- Supports a window breaker on a drone's cross member, from below. A separate strap closes over the top.
- Datum: the cross member's upper face, under the breaker's axis; x along the axis, z up.
- Breaker: 68 mm tube with its axis at z = 38. Here it has a turned seat, 66 mm across and 25.3 mm wide, with a shoulder at each end.
- Cross member: 52 mm wide along x, M5 threads at y = ±44.5. The same screws come down through the strap.
- Load: 47 N of weight at 3 g, on the rear one of the breaker's two saddles; its centre of mass lies nearer to that one. Firing pushes along the axis; that force has yet to be measured, so it must not rely on friction.
- Spray and soot.
- 240 a year.

Firing force has to go into a solid stop. The saddle is therefore 25 mm long and sits between the seat's shoulders with 0.3 mm of play. The shoulders push on its end faces, and the clamp only keeps the tube from turning and rattling.

Under the foot, the M5 screws alone would leave that force to friction: they have 0.25 mm of room all round, and the saddle could slip that far before it struck their threads. Two 6 mm dowel pins at y = ±30 stop it instead. They are stainless, 14 mm long and pressed 8 mm deep into the foot, with 7.4 mm of metal between their holes and the bore. The holes are plugged during anodising, so that they keep their size.

The cross member's designer is asked for two holes to match, 6.05 mm wide and 8 mm deep, in which the pins have 0.025 mm of room all round. Pinned saddles can't shift to suit the breaker, so a gauge bar sets the two cross members to the spacing of its seats, within 0.2 mm, before their end screws are tightened.

The saddle's section is the same all along, so the profile is milled round a 6061-T6 block in one set-up: 102 mm wide, with a half bore of 66 mm. Below the tube 5 mm of metal remains. The upper faces stop 0.5 mm short of the axis, so the screws close on the tube before saddle and strap can meet.

Two 5.5 mm holes at y = ±44.5 run the full height, with 8.75 mm of metal between hole and bore. Tumbling takes off the sharp edges, and anodising protects against spray.

The model, in build123d:

```python
"""Launcher saddle, drawn upside down: the origin lies on the tube's axis, and the foot is the face at z = 38."""

from functools import cache
from build123d import *

RAIL_T = 16
RAIL_Z = -460
RAIL_MID_SCREWS = [(x, y) for x in (-15, 15) for y in (-17, 17)]
RAIL_UNDER = RAIL_Z - RAIL_T
LAUNCHER_D = 68
LAUNCHER_Z = -422
LAUNCHER_SEAT_D = LAUNCHER_D - 2  # where the saddles grip and locate it
SADDLE_T, SADDLE_W, SADDLE_SCREW, SADDLE_BAND, SADDLE_EAR, CLAMP_GAP = 25, 102, 44.5, 4, 9, 0.5
SADDLE_DOWEL, SADDLE_DOWEL_Y, SADDLE_DOWEL_DEPTH, PRESS = 6, 30, 8, 0.02  # pins that take the firing force into the cross member, and their interference
LANCE_Z = -510
LANCE_D = 25
LANCE_CLAMP, LANCE_CAP_H = (42, 46), 18
CLEAR = {3: 3.4, 4: 4.5, 5: 5.5, 6: 6.6}
UP, DOWN = (Align.CENTER, Align.CENTER, Align.MIN), (Align.CENTER, Align.CENTER, Align.MAX)
CUT = Mode.SUBTRACT


def facing(origin, normal):
    return Plane(origin=origin, z_dir=normal)


def holes(spots, out, d, depth, point=False):
    """Holes from spots on a face that looks toward out; point: they end in a drill's cone."""
    for spot in spots:
        with Locations(facing(spot, out)):
            Cylinder(d / 2, depth, align=DOWN, mode=CUT)
        if point:
            with Locations(facing(Vector(spot) - Vector(out) * depth, Vector(out) * -1)):
                Cone(d / 2, 0, 0.3 * d, align=UP, mode=CUT)


def level(points, z):
    return [(x, y, z) for x, y in points]


def clamp_section(d, w, h, band=None):
    """Half a tube clamp over the tube's axis; with a band it is a strap with ears h high."""
    with BuildSketch() as section:
        Rectangle(w, h, align=(Align.CENTER, Align.MIN))
        if band:
            Circle(d / 2 + band)
            fillet(section.vertices().filter_by_position(Axis.Y, h - 0.1, h + 0.1).sort_by(Axis.X)[1:3], 3.5)
        with Locations((0, CLAMP_GAP)):
            Rectangle(w, w, align=(Align.CENTER, Align.MAX), mode=CUT)
        Circle(d / 2, mode=CUT)
    return section.sketch.face()


CLAMPS = {  # section, length, screws, hole
    "launcher saddle": ((LAUNCHER_SEAT_D, SADDLE_W, LAUNCHER_Z - RAIL_Z), SADDLE_T, [(0, -SADDLE_SCREW), (0, SADDLE_SCREW)], CLEAR[5]),
    "launcher strap": ((LAUNCHER_SEAT_D, SADDLE_W, SADDLE_EAR, SADDLE_BAND), SADDLE_T, [(0, -SADDLE_SCREW), (0, SADDLE_SCREW)], CLEAR[5]),
    "lance saddle": ((LANCE_D, LANCE_CLAMP[1], RAIL_UNDER - LANCE_Z), LANCE_CLAMP[0], RAIL_MID_SCREWS, CLEAR[5]),
    "lance cap": ((LANCE_D, LANCE_CLAMP[1], LANCE_CAP_H), LANCE_CLAMP[0], RAIL_MID_SCREWS, 5)}


@cache
def make_clamp(kind):
    section, length, screws, hole = CLAMPS[kind]
    with BuildPart() as clamp:
        extrude(Plane.YZ * clamp_section(*section), length / 2, both=True)
        holes(level(screws, section[1]), (0, 0, 1), hole, section[1])
        if kind == "launcher saddle":
            holes(level([(0, -SADDLE_DOWEL_Y), (0, SADDLE_DOWEL_Y)], section[2]), (0, 0, 1), SADDLE_DOWEL - PRESS, SADDLE_DOWEL_DEPTH, point=True)
    return clamp.part


result = make_clamp('launcher saddle')
```
